The motor of a drone's granule spreader stands upright on a flat plate, in the way of dust, stones and the washing hose, and this part covers it. Take the motor's axis at the plate's top as datum, with y rearward. The motor is 56 mm across at its widest and 82 mm high. It may sit up to 3 mm rearward or 1 mm forward of the datum after belt tightening, and its 5 mm lead leaves at the top. Two 4.2 mm tapping screws hold the cover at (±34, 38), driven down into bosses under the plate. The plate's edge runs 46 mm from the axis in front, and a funnel's collar stands 47 mm behind it, from 96 mm up. 20,000 covers are needed a year.

The cover carries no load but will be struck by stones, so I mould a plain cap in glass-filled nylon with 2.5 mm walls.

It is 88 mm across at the foot and 92 mm high. That leaves 2 mm to the plate's edge, and keeps the top below the collar behind. Inside there are 7.5 mm above the motor and about 7 mm or more beside it, wherever the belt has put it. The sides draw in by 2 mm toward the top, which frees the moulding from its core. A 16 mm radius at the crown sheds water and stiffens it.

At the rear the foot widens into a flat flange with two 4.5 mm screw holes. An 8 mm hole in the middle of the top takes a sealing grommet for the lead. The tool parts at the foot and needs no slides. How warm the enclosed motor runs is still to be tested.

The model, in CadQuery:

```python
"""Drive hood. The origin lies on the motor's axis, 148 below the plate's top; y points rearward."""

import cadquery as cq

WALL = 2.5  # mouldings and light castings
DRAFT = 1
PLATE_Z = 146
PLATE_T = 2
PLATE_TOP = PLATE_Z + PLATE_T
DRIVE_Y, DRIVE_R, HOOD_TOP, HOOD_PORT_D = -201, 46, 240, 8  # DRIVE_Y: the motor's axis in the spreader, taken off again for the ears
HOOD_SCREWS = [(-34, DRIVE_Y + 38), (34, DRIVE_Y + 38)]


def hood_body(wall=0):
    return (
        cq.Workplane("XZ")
        .polyline([(0, PLATE_TOP), (DRIVE_R - 2 - wall, PLATE_TOP), (DRIVE_R - 4 - wall, HOOD_TOP - wall), (0, HOOD_TOP - wall)])
        .close()
        .revolve(360, (0, 0, 0), (0, 1, 0))
        .faces(">Z")
        .edges()
        .fillet(16 - wall)
    )


ears = [(x, y - DRIVE_Y) for x, y in HOOD_SCREWS]
flange = (
    cq.Workplane("XY", origin=(0, 26, PLATE_TOP))
    .placeSketch(cq.Sketch().rect(84, 40).vertices().fillet(7))
    .extrude(WALL, taper=DRAFT)
)
screw_holes = cq.Workplane("XY", origin=(0, 0, PLATE_TOP)).pushPoints(ears).circle(4.5 / 2).extrude(WALL)
port = cq.Workplane("XY", origin=(0, 0, HOOD_TOP - WALL)).circle(HOOD_PORT_D / 2).extrude(WALL)  # the motor's lead

result = hood_body().union(flange).cut(hood_body(WALL)).cut(screw_holes).cut(port)
```
